- Carries the motor of a double-insulated mower on its steel deck and is the insulation between them.
- Datum: the shaft's axis and the deck's top face.
- Motor: flat flange of 80 mm radius, 20 mm above the deck. Four M8 threads at 65 mm radius, at 10, 100, 190 and 280 degrees. Its bolts have 4 mm washers, 21 mm wide, and 5.3 mm heads.
- Deck: four 9 mm holes for M8 at 99 mm radius, at 55, 145, 235 and 325 degrees.
- The 22 mm shaft turns through the middle.
- A loose insulating disc, 2 mm thick and 158.5 mm across with a 44 mm hole, lies on the deck underneath and must be kept in place.
- The motor's cover leaves 129 mm of radius.
- Loads: 9.7 kg of motor, 5.7 N m of running torque, 12 kN of clamp per bolt. Warm.
- Keep 10 mm between deck bolts and motor.
- 50,000 a year.

Nothing metal may join motor and deck, so the two bolt rings stay separate. I mould the seat in flame-retardant PA6-GF30 as an upturned cup: a 4 mm top under the flange and a skirt about 3.5 mm thick down to the deck. The motor's bolts hang inside the cup and end 4.7 mm above the insulating disc. Four feet outside the skirt take the deck's bolts, whose washers stay 11 mm clear of the flange.

Nylon would creep under 12 kN. All eight holes are therefore 11.92 mm, a press fit for 12 mm steel sleeves as long as the 4 mm wall, which carry the clamp.

Eight ribs, none in line with a motor bolt, and a ring round the 26 mm shaft hole stiffen the top. They end 2 mm above the deck and so hold the disc down. Two sloping cheeks brace each foot against the skirt.

CAD program (CadQuery, mm):

```python
"""Motor seat. The second insulation of a class II mower: the motor's bolts hang over the loose insulating disc, and the deck's bolts keep 10 mm from the motor.
The shaft's axis is z; the deck's top face is at z = 150"""

from math import atan2, cos, degrees, radians, sin
import cadquery as cq


def polar(r, angle):
    return r * cos(radians(angle)), r * sin(radians(angle))


DRAFT = 0.75
DECK_Z = 150
SEAT_BOLTS = [polar(99, a) for a in (55, 145, 235, 325)]  # of the motor's seat
MOTOR_Z = 170
FLANGE_R = 80
SEAT_T = 4
MOTOR_BOLTS = [polar(65, a) for a in (10, 100, 190, 280)]
SLEEVE_D = 12
FLOOR_T = 2  # of the insulating disc

under, feet = MOTOR_Z - SEAT_T, [degrees(atan2(y, x)) for x, y in SEAT_BOLTS]
height = MOTOR_Z - DECK_Z
rib_h = under + 1 - DECK_Z - FLOOR_T

deck = cq.Workplane("XY", origin=(0, 0, DECK_Z))
floor = cq.Workplane("XY", origin=(0, 0, under + 1))

# Foot on +x, with a cheek along each side
cheeks = (
    cq.Workplane("XZ")
    .polyline([(FLANGE_R, DECK_Z), (109, DECK_Z), (109, DECK_Z + SEAT_T), (FLANGE_R, MOTOR_Z)])
    .close()
    .extrude(14, both=True)
    .intersect(deck.pushPoints([(95, -11.5), (95, 11.5)]).rect(50, 3).extrude(height, taper=DRAFT))
)
pad = (
    cq.Workplane("XY", origin=((FLANGE_R + 1 + 110) / 2, 0, DECK_Z))
    .placeSketch(cq.Sketch().rect(110 - FLANGE_R - 1, 26).vertices().fillet(1))
    .extrude(SEAT_T, taper=1)
)

# Ribs and the boss around the shaft hang from the cup's top
ribs = (
    floor.polarArray((25 + FLANGE_R + 1) / 2, 32.5, 360, 8)
    .rect(FLANGE_R + 1 - 25, 2.8)
    .extrude(-rib_h, taper=DRAFT)
)
boss = floor.circle(54 / 2).extrude(-rib_h, taper=1)

seat = (
    deck.circle(FLANGE_R + 3.5).extrude(height, taper=1)
    .cut(deck.circle(FLANGE_R).extrude(under - DECK_Z, taper=1))
    .union(boss)
    .union(ribs)
)
for a in feet:
    for shape in (pad, cheeks):
        seat = seat.union(shape.rotate((0, 0, 0), (0, 0, 1), a))

seat = (
    seat.cut(deck.circle(48 / 2).extrude(under - DECK_Z, taper=1))
    .cut(deck.circle(26 / 2).extrude(height))
    .cut(deck.pushPoints(MOTOR_BOLTS + SEAT_BOLTS).circle((SLEEVE_D - 0.08) / 2).extrude(height))
)

result = seat
```
